- Turns a potentiometer that tells a camera gimbal its roll angle.
- Datum: the potentiometer's mounting face, z along its shaft.
- Shaft: 4 mm, ending at z = 25, with a flat 0.5 mm deep over its last 10 mm.
- Driving sector: cut as part of a 72-tooth gear, module 1.25, 20°, from z = 23 to 28. Its centre is 51.75 mm from the shaft.
- Ratio wanted: 7.2 to 1. The sector swings 30° each way, and the potentiometer has three turns.
- Load: only the potentiometer's friction. Play shows up as a roll error.
- The potentiometer's body can be turned in its seat to set the angle.
- 200 a year; dry, some dust.

A ratio of 7.2 means ten teeth, and the pinion then turns 216° each way, well inside three turns. Ten standard teeth would be undercut at the root. The centre distance is 0.5 mm over standard, which allows a profile shift of 0.4, almost exactly what ten teeth need.

The shaft stops only 2 mm inside the sector's thickness, so the pinion can't be held under its teeth. It gets a hub 7.5 mm long and 10 mm across, which sits on the shaft from z = 16. An M3 set screw, 3.5 mm up the hub, lands on the flat. The hub is just smaller than the tooth root, so the hob runs out freely.

The 4 mm tooth face is centred on the sector. I turn and ream it from 6061 bar, hob it, and hard anodise it against wear. The bore and the set screw's thread are plugged for that, since a layer of 25 to 50 µm would narrow the bore by about as much and it might not go on the shaft.

The part in CadQuery (millimetres):

```python
"""Feedback pinion. z = 0 is the hub's end, 16 mm from the potentiometer's mounting face; the teeth are at the far end."""

import math
import cadquery as cq

M3 = 3
MODULE = 1.25
BACKLASH = 0.06
FEEDBACK_TEETH, FEEDBACK_SHIFT = 10, 0.4
ROLL_POT_SHAFT = 4
FEEDBACK_HUB, FEEDBACK_FACE, FEEDBACK_SCREW = (10, 7.5), 4, 3.5


def polar(radius, angle):
    return radius * math.cos(math.radians(angle)), radius * math.sin(math.radians(angle))


def gear_teeth(plane, module, teeth, shift=0, backlash=BACKLASH):
    """Involute teeth, 20 degrees; tooth 0 points along x."""
    pressure, pitch, step = math.radians(20), module * teeth / 2, 360 / teeth
    base, tip, root = pitch * math.cos(pressure), pitch + (1 + shift) * module, pitch - (1.25 - shift) * module
    thick = module * (math.pi / 2 + 2 * shift * math.tan(pressure)) - backlash

    def half(r):
        a = math.acos(min(1, base / r))
        return math.degrees(thick / (2 * pitch) + math.tan(pressure) - pressure - math.tan(a) + a)

    low = max(base, root)
    middle = (low + tip) / 2
    wheel = plane.moveTo(*polar(root, -half(low)))
    for k in range(teeth):
        angle = k * step
        if low > root:
            wheel = wheel.lineTo(*polar(low, angle - half(low)))
        wheel = (
            wheel.threePointArc(polar(middle, angle - half(middle)), polar(tip, angle - half(tip)))
            .threePointArc(polar(tip, angle), polar(tip, angle + half(tip)))
            .threePointArc(polar(middle, angle + half(middle)), polar(low, angle + half(low)))
        )
        if low > root:
            wheel = wheel.lineTo(*polar(root, angle + half(low)))
        wheel = wheel.lineTo(*polar(root, angle + step - half(low)))
    return wheel.close()


across, high = FEEDBACK_HUB
hub = cq.Workplane("XY").circle(across / 2).extrude(high)
wheel = gear_teeth(
    cq.Workplane("XY", origin=(0, 0, high)), MODULE, FEEDBACK_TEETH, FEEDBACK_SHIFT
).extrude(FEEDBACK_FACE)
bore = cq.Workplane("XY").circle(ROLL_POT_SHAFT / 2).extrude(high + FEEDBACK_FACE)
screw = cq.Workplane("YZ", origin=(0, 0, FEEDBACK_SCREW)).circle(M3 / 2).extrude(across)

result = hub.union(wheel).cut(bore).cut(screw)
```
